- 200,000 a year of a rear cover for a small camera housing that tilts under a toy quadcopter.
- Measured from the tilt axis in mm, y toward the rear and z up.
- The front half ends at y 1.8. It is a box 13.4 × 7.1 outside with 1 mm walls. A round barrel, 9.2 in diameter, stands 1.05 out of the middle of its top and underside, as far as the seam.
- A flat cable, 4 wide and 0.2 thick, leaves the camera straight to the rear, on the axis's height.
- A fixed wall stands at y 5.7. The cable turns upward in front of it and must keep its room while the housing tilts.
- At 45° lens-down, the cover's top lands on a sloping stop 3.57 from the axis.
- Once closed, it is never opened again.

Room for the cable sets the depth. The cover ends at y 3.6, which leaves 2.1 mm to the wall when level. Its upper and lower rear edges are rounded to 1.6 mm, so they swing at only 4.4 mm from the axis and keep 1.3 mm free during the tilt.

It is an ABS moulding, like a shallow lid, with a rear wall of 1.15 mm. The outline follows the front half's box and leaves out its barrel, which ends at the seam, so the top face meets the stop squarely at 45°.

Two spigots, 1 mm long, enter the front's cavity at its ends and align the halves while the cement sets. Nothing inside needs service, so cement saves the space of screws or hooks. A slot of 4.4 × 1 mm lets the cable through. The mould parts at the seam and opens straight, without slides.

CAD program (FreeCAD, mm):

```python
"""Camera back."""

import math
import FreeCAD as App
import Part
from FreeCAD import Vector

WALL = 1  # all ABS mouldings
DRAFT = 0.6
CAMERA_W = 13.4
CAMERA_H = 7.1
CAMERA_SEAM = 1.8
CAMERA_BACK = 3.6
CAMERA_BACK_R, CAMERA_BACK_T = 1.6, 1.15
FLEX_SLOT = (4.4, 1)


def rect(x0, x1, z0, z1):
    return x0, x1, z0, z1


def prism(section, start, end, taper=DRAFT):
    """Extrudes a rectangle from start to end along y; the draft narrows it toward end, or widens it if negative."""
    x0, x1, z0, z1 = section
    if not taper:
        return Part.makeBox(x1 - x0, abs(end - start), z1 - z0, Vector(x0, min(start, end), z0))
    inset = abs(end - start) * math.tan(math.radians(taper))
    low, high = section, rect(x0 + inset, x1 - inset, z0 + inset, z1 - inset)
    if end < start:
        start, end, low, high = end, start, high, low
    return Part.makeWedge(low[0], start, low[2], high[2], high[0],
                          low[1], end, low[3], high[3], high[1])


def camera_section(inset=0):
    return rect(-CAMERA_W / 2 + inset, CAMERA_W / 2 - inset, -CAMERA_H / 2 + inset, CAMERA_H / 2 - inset)


def fillet_back(shape, y, radius):
    """Rounds the two long edges at height y."""
    edges = [e for e in shape.Edges if abs(e.CenterOfMass.y - y) < 0.001 and e.BoundBox.XLength > 1]
    return shape.makeFillet(radius, edges)


def make_camera_back():
    hollow_end = CAMERA_BACK - CAMERA_BACK_T
    hollow = prism(camera_section(WALL + 0.05), CAMERA_SEAM, hollow_end, 0)
    hollow = fillet_back(hollow, hollow_end, CAMERA_BACK_R - WALL)

    back = prism(camera_section(0.01), CAMERA_SEAM, CAMERA_BACK)
    back = fillet_back(back, CAMERA_BACK, CAMERA_BACK_R)
    back = back.cut(hollow)
    for sx in (1, -1):  # spigots into the front's corners
        end, half = CAMERA_W / 2 - WALL - 0.03, CAMERA_H / 2 - WALL - 0.02
        x0, x1 = sorted((sx * (end - WALL), sx * end))
        spigot = rect(x0, x1, -half, half)
        back = back.fuse([
            prism(spigot, CAMERA_SEAM, CAMERA_SEAM - 1, 3),
            prism(spigot, CAMERA_SEAM, CAMERA_BACK - WALL + 0.05, 0),
        ]).removeSplitter()
    slot = rect(-FLEX_SLOT[0] / 2, FLEX_SLOT[0] / 2, -FLEX_SLOT[1] / 2, FLEX_SLOT[1] / 2)
    return back.cut(prism(slot, CAMERA_SEAM, CAMERA_BACK, 0))


result = make_camera_back()
Part.show(result)
```
